- Role: front end of a welding gun's electric actuator. It guides the rod, carries the hinge, and takes both end stops.
- Datum: where hinge axis and rod axis cross, z forward.
- Motor housing: face at z = −44, 80 mm bore, M8 threads at (±28, ±38).
- Rod: 45 mm, in a bronze guide of 50 mm outside, z = −22 to 38, with a grease hole underneath at z = 8. A 55 mm scraper, 7 mm long, sits in front.
- Hinge: a bush each side, 28 mm outside, sleeve 10 mm long, flanges 83 mm over their faces. The ears outside are 86 mm apart.
- Stops: fully out, the nut reaches z = −38 and meets a 66 mm stack, 14 mm thick. Fully in, a collar on the rod reaches z = 56 and meets an 8 mm pad.
- Needs grease for the guide and, through a hole in the rod that stands at z = 8 with the gun closed, for the ball screw. Needs a way for air to breathe.
- Thrust: 7.2 kN, 21.6 kN at peak.
- 300 a year.

Nearly every surface is round about the rod axis, so I turn and bore the casing from 6061-T6 bar, then mill what belongs to the hinge.

The body is 116 mm across. Flats 80 mm apart let it between the ears and seat the bush flanges. The 28 mm bush bores cross the rod axis, so thrust puts no tilt on the guide.

A short spigot centres the casing in the housing's 80 mm bore. The flats are only as far apart as that bore is wide, so midway along each the joint face has no land, and the spigot's gap of 0.05 mm lies open to dust. I therefore have spigot and face set in liquid gasket, which fills that gap. It is spread on the casing, not in the bore, so that the bore's edge wipes the surplus outward. Whoever opens the joint must clean it and seal it afresh. Inside, a 72 mm chamber ends at z = −24, where the 14 mm stop stack sits. The nose, 70 mm across, ends at z = 48, which leaves the outer pad its 8 mm. Both stops therefore press on solid shoulders.

Four M8 screws hold the casing, at 21.6 / 4 = 5.4 kN each at peak. Their heads sit in 14 mm bores, 20 mm from the joint. Two ports underneath take the grease nipple, which leads to the guide, and a breather, which opens into the chamber.

The part in build123d (millimetres):

```python
"""Front casing."""

from build123d import *

PIVOT_HEIGHT = 395
GUN_LEAN = 18
JAW_OPEN = 10
TRUNNION_AT, ROD_PIN_AT = (-195, -100), (5, -165)
MOTOR_FRONT = -44
ROTOR_SEAL = (60, 80, 8)
ROTOR_FLOOR = -193
CASING_D, CASING_FLAT, CASING_SHOULDER, NOSE_D = 116, 40, 18, 70
CASING_SCREWS, CASING_SCREW_SEAT = [(x, y) for x in (-28, 28) for y in (-38, 38)], -24
GUIDE_D = 50
GUIDE_AT = (-22, 38)
SCRAPER_D = 55
TRUNNION_BUSH = (28, 11.5, 35, 1.5)
BREATHER_Z = -33
STROKE = 100
STROKE_OUT = 67
OVERTRAVEL = 2
BALL_NUT_L = 45
NUT_ROOM = 6
STOP_ROOM_D = 72
DAMPER_T = 8
STOP_WASHER_T = 6
GREASE_Z = 8
ROD_D = 45
EYE_REACH = 58
PORT_D = 10
PORT_DEPTH = 9
WATERWAY_D = 9
CORE = {3: 2.5, 4: 3.3, 5: 4.2, 6: 5, 8: 6.8, 10: 8.5, 12: 10.2}
CLEAR = {3: 3.4, 4: 4.5, 5: 5.5, 6: 6.6, 8: 9, 10: 11, 12: 13.5}
LEAD_IN = 0.6
SPIGOT_FIT = 0.1
UP, DOWN = (Align.CENTER, Align.CENTER, Align.MIN), (Align.CENTER, Align.CENTER, Align.MAX)
SIDE = Pos(0, 0, PIVOT_HEIGHT) * Rot(90, 0, 0)
GUN = SIDE * Rot(0, 0, -GUN_LEAN)
YOKE = GUN * Rot(0, 0, JAW_OPEN / 2)
LEVER = GUN * Rot(0, 0, -JAW_OPEN / 2)


def spot(frame, *point):
    return (frame * Pos(*point)).position


def seen_from(frame, other, *point):
    """x and y, in one side-view frame, of a point of another."""
    return tuple(spot(frame.inverse() * other, *point))[:2]


def facing(origin, normal, x_dir=None):
    return Location(Plane(origin=origin, z_dir=normal, x_dir=x_dir) if x_dir else Plane(origin=origin, z_dir=normal))


ROD_LINE = Vector(seen_from(YOKE, LEVER, *ROD_PIN_AT)) - Vector(TRUNNION_AT)
PIN_REACH = ROD_LINE.length
WORK_RANGE = [-STROKE_OUT, STROKE - STROKE_OUT]
STROKE_RANGE = [WORK_RANGE[0] - OVERTRAVEL, WORK_RANGE[1] + OVERTRAVEL]
BALL_NUT_AT = ROTOR_FLOOR + NUT_ROOM - STROKE_RANGE[0]
ROD_AT = BALL_NUT_AT + BALL_NUT_L
ROD_L = round(PIN_REACH - EYE_REACH - ROD_AT)
STOP_WASHER_AT = ROD_AT + STROKE_RANGE[1]
DAMPER_SEAT = STOP_WASHER_AT + STOP_WASHER_T + DAMPER_T
NOSE_END = ROD_AT + ROD_L + STROKE_RANGE[0] - DAMPER_T


def rounded(corners, *plane):
    """A polygon of corners (x, y) or (x, y, radius)."""
    with BuildSketch(*plane, mode=Mode.PRIVATE) as sketch:
        points = [corner[:2] for corner in corners]
        area = sum(a[0] * b[1] - a[1] * b[0] for a, b in zip(points, points[1:] + points[:1]))
        Polygon(*(points if area > 0 else points[::-1]), align=None)
        for x, y, radius in [corner for corner in corners if len(corner) == 3]:
            fillet(sketch.vertices().sort_by_distance((x, y, 0))[0], radius)
    return sketch.sketch


def block(xs, ys, zs, mode=Mode.ADD):
    with Locations((min(xs), min(ys), min(zs))):
        Box(abs(xs[1] - xs[0]), abs(ys[1] - ys[0]), abs(zs[1] - zs[0]), align=Align.MIN, mode=mode)


def hole(d, depth):
    Cylinder(d / 2, depth, align=DOWN, mode=Mode.SUBTRACT)


def lead_in(d, size=LEAD_IN):
    Cone(d / 2 - size, d / 2 + size, 2 * size, align=DOWN, mode=Mode.SUBTRACT)


def seat(d, depth):
    hole(d, depth)
    lead_in(d)


def port(depth):
    hole(PORT_D, PORT_DEPTH)
    hole(WATERWAY_D, depth)


def turned(profile, mode=Mode.ADD):
    """Revolves a profile of (diameter, z) about the z axis of the current location."""
    with BuildPart(mode=Mode.PRIVATE) as body:
        revolve(rounded([(d / 2, z) for d, z in profile], Plane.XZ), Axis.Z)
    add(body.part, mode=mode)


def shaft_end(d, z, toward, size=LEAD_IN):
    """Two profile points: the face and the chamfer of a shaft's end at z; toward is the way its length runs."""
    return [(d - 2 * size, z), (d, z + toward * size)]


def bore_end(d, z, toward, size=LEAD_IN):
    return [(d + 2 * size, z), (d, z + toward * size)]


TRUNNION_FACES = [facing((turn * CASING_FLAT, 0, 0), (turn, 0, 0)) for turn in (-1, 1)]
BREATHER_FACE = facing((0, -CASING_D / 2 + 3, BREATHER_Z), (0, -1, 0))
CASING_SPIGOT, BREATHER_SEAT_D, BREATHER_DEPTH = MOTOR_FRONT - 3, 18, 24
GREASE_FACE, GREASE_SEAT_D, GREASE_TAP = facing((0, -CASING_D / 2 + 1, GREASE_Z), (0, -1, 0)), 12, 8
GREASE_DEPTH = (CASING_D - GUIDE_D) / 2
# Spigot and joint face are set in liquid gasket: midway along each flat the face has no land
CASING_OUTSIDE = [*shaft_end(ROTOR_SEAL[1] - SPIGOT_FIT, CASING_SPIGOT, 1), (ROTOR_SEAL[1] - SPIGOT_FIT, MOTOR_FRONT), (CASING_D, MOTOR_FRONT),
                  *shaft_end(CASING_D, CASING_SHOULDER, -1, 2)[::-1],
                  (NOSE_D, CASING_SHOULDER), *shaft_end(NOSE_D, NOSE_END, -1, 2)[::-1]]
CASING_BORE = [(STOP_ROOM_D, CASING_SPIGOT), (STOP_ROOM_D, DAMPER_SEAT), (ROD_D + 2, DAMPER_SEAT), (ROD_D + 2, GUIDE_AT[0]), (GUIDE_D, GUIDE_AT[0]),
               *bore_end(GUIDE_D, GUIDE_AT[1], -1)[::-1],
               (SCRAPER_D, GUIDE_AT[1]), *bore_end(SCRAPER_D, NOSE_END, -1)[::-1]]

with BuildPart() as casing:
    turned(CASING_OUTSIDE + CASING_BORE[::-1])
    for turn in (1, -1):
        block((turn * CASING_FLAT, turn * 70), (-60, 60), (MOTOR_FRONT, NOSE_END), Mode.SUBTRACT)
    with Locations(*TRUNNION_FACES):
        seat(TRUNNION_BUSH[0], CASING_FLAT)
    with Locations(*[(x, y, CASING_SHOULDER) for x, y in CASING_SCREWS]):
        hole(14, CASING_SHOULDER - CASING_SCREW_SEAT)
        hole(CLEAR[8], CASING_SHOULDER - MOTOR_FRONT)
    with Locations(BREATHER_FACE):
        Cylinder(BREATHER_SEAT_D / 2, 5, align=UP, mode=Mode.SUBTRACT)
        port(BREATHER_DEPTH)
    with Locations(GREASE_FACE):
        Cylinder(GREASE_SEAT_D / 2, 5, align=UP, mode=Mode.SUBTRACT)
        hole(6, GREASE_TAP)
        hole(CORE[6], GREASE_DEPTH)

result = casing.part
```
